- Sits on a servo motor and drives the shaft that bends a robot's wrist.
- All distances run along the shaft from the motor's flange face.
- Mating wheel: module 1.25, 36 teeth, 20°, 10 mm wide, at 24 to 34 mm; its axis is 45.625 mm away.
- Motor shaft: 14 × 30 mm with a 5 mm key and an M5 thread in its end.
- The spigot around the shaft is 3 mm high. Motor and pinion go in together, through a 50 mm hole in the mounting plate.
- Another wheel turns from 38 mm on.
- Up to 1.2 N m and 2,200 rpm, reversing all the time, in grease. Backlash shows at the tool.
- Yearly need: 400.

The centre distance decides the teeth: 2 × 45.625/1.25 − 36 = 37. Over the tips that is 48.75 mm, which just passes the 50 mm hole, so the motor can be fitted with its pinion on.

The force on a tooth is only 1.2/0.0231 = 52 N. Wear and backlash matter more, so I use 16MnCr5, hobbed, case-hardened and honed, with the teeth thinned by 0.03 mm. They are 12 mm wide, from 23 to 35 mm, and cover the wheel by 1 mm each side while staying 3 mm short of the next one.

A 26 mm hub runs back to 5 mm from the flange, clear of the spigot. The keyway goes right through the 14 mm bore. An M5 set screw in the hub, opposite the key, keeps the pinion from creeping along the shaft.

The model, in FreeCAD:

```python
"""Bend pinion."""

import math
import FreeCAD as App
import Part
from FreeCAD import Vector


def polar(radius, angle, z=0):
    return Vector(radius * math.cos(math.radians(angle)), radius * math.sin(math.radians(angle)), z)


LEAD_IN = 0.5
SHAFT_D, KEY_W = 14, 5
HOUSING_REAR = -102
MODULE, TEETH, WIDTH = 1.25, 37, 12
WHEEL_X = -88
PINION_HUB_D, PINION_HUB_Z, SET_SCREW_Z = 26, 5, 14
SET_SCREW_D, SET_SCREW_DEPTH = 5, 7
MOTOR_PLATE_X = HOUSING_REAR - 10


def turned(start, end):
    """The hub and the gear's blank, with the bore and a chamfer on each edge that stands out."""
    hub, tip, bore = PINION_HUB_D / 2, MODULE * (TEETH + 2) / 2, SHAFT_D / 2
    corners = [
        (hub - LEAD_IN, PINION_HUB_Z),
        (hub, PINION_HUB_Z + LEAD_IN),
        (hub, start),
        (tip - LEAD_IN, start),
        (tip, start + LEAD_IN),
        (tip, end - LEAD_IN),
        (tip - LEAD_IN, end),
        (bore + LEAD_IN, end),
        (bore, end - LEAD_IN),
        (bore, PINION_HUB_Z + LEAD_IN),
        (bore + LEAD_IN, PINION_HUB_Z),
    ]
    # the profile stands in the middle of a tooth gap, so that the seam is cut away
    points = [polar(r, 180 / TEETH, z) for r, z in corners]
    profile = Part.Face(Part.makePolygon(points + points[:1]))
    return profile.revolve(Vector(0, 0, 0), Vector(0, 0, 1), 360)


def keyway(bore, width, start, end):
    """A broached keyway toward +x (DIN 6885)."""
    return Part.makeBox(bore / 2 + 2.3, width, end - start, Vector(0, -width / 2, start))


def backlash():
    """What a tooth is thinned by."""
    return 0.025 * MODULE


def tooth_gaps(start):
    """What the hob leaves out of a blank: involute teeth of 20 degrees, the first on +x."""
    pitch_r = MODULE * TEETH / 2
    base, root, tip = pitch_r * math.cos(math.radians(20)), pitch_r - 1.25 * MODULE, pitch_r + 1.3 * MODULE

    def involute(r):
        a = math.acos(min(base / r, 1))
        return math.degrees(math.tan(a) - a)

    def half(r):
        return 90 / TEETH + math.degrees(backlash() / 2 / pitch_r) - involute(pitch_r) + involute(r)

    root_1, base_1, pitch_1, tip_1 = (polar(r, half(r), start) for r in (root, base, pitch_r, tip))
    root_2, base_2, pitch_2, tip_2 = (polar(r, -half(r), start) for r in (root, base, pitch_r, tip))
    gap = Part.Wire([
        Part.LineSegment(root_1, base_1).toShape(),
        Part.Arc(base_1, pitch_1, tip_1).toShape(),
        Part.LineSegment(tip_1, tip_2).toShape(),
        Part.Arc(tip_2, pitch_2, base_2).toShape(),
        Part.LineSegment(base_2, root_2).toShape(),
        Part.LineSegment(root_2, root_1).toShape(),
    ])
    one = Part.Face(gap).extrude(Vector(0, 0, WIDTH))
    return [one.rotated(Vector(0, 0, 0), Vector(0, 0, 1), (180 + 360 * k) / TEETH) for k in range(TEETH)]


start = WHEEL_X - 1 - MOTOR_PLATE_X
end = start + WIDTH

part = turned(start, end)
part = part.cut(tooth_gaps(start))
part = part.cut(keyway(SHAFT_D, KEY_W, PINION_HUB_Z, end))

# set screw, from 1 mm outside the hub into the bore
set_screw = Part.makeCylinder(SET_SCREW_D / 2, SET_SCREW_DEPTH + 1,
                              Vector(-PINION_HUB_D / 2 - 1, 0, SET_SCREW_Z), Vector(1, 0, 0))
part = part.cut(set_screw)

result = part
Part.show(result)
```
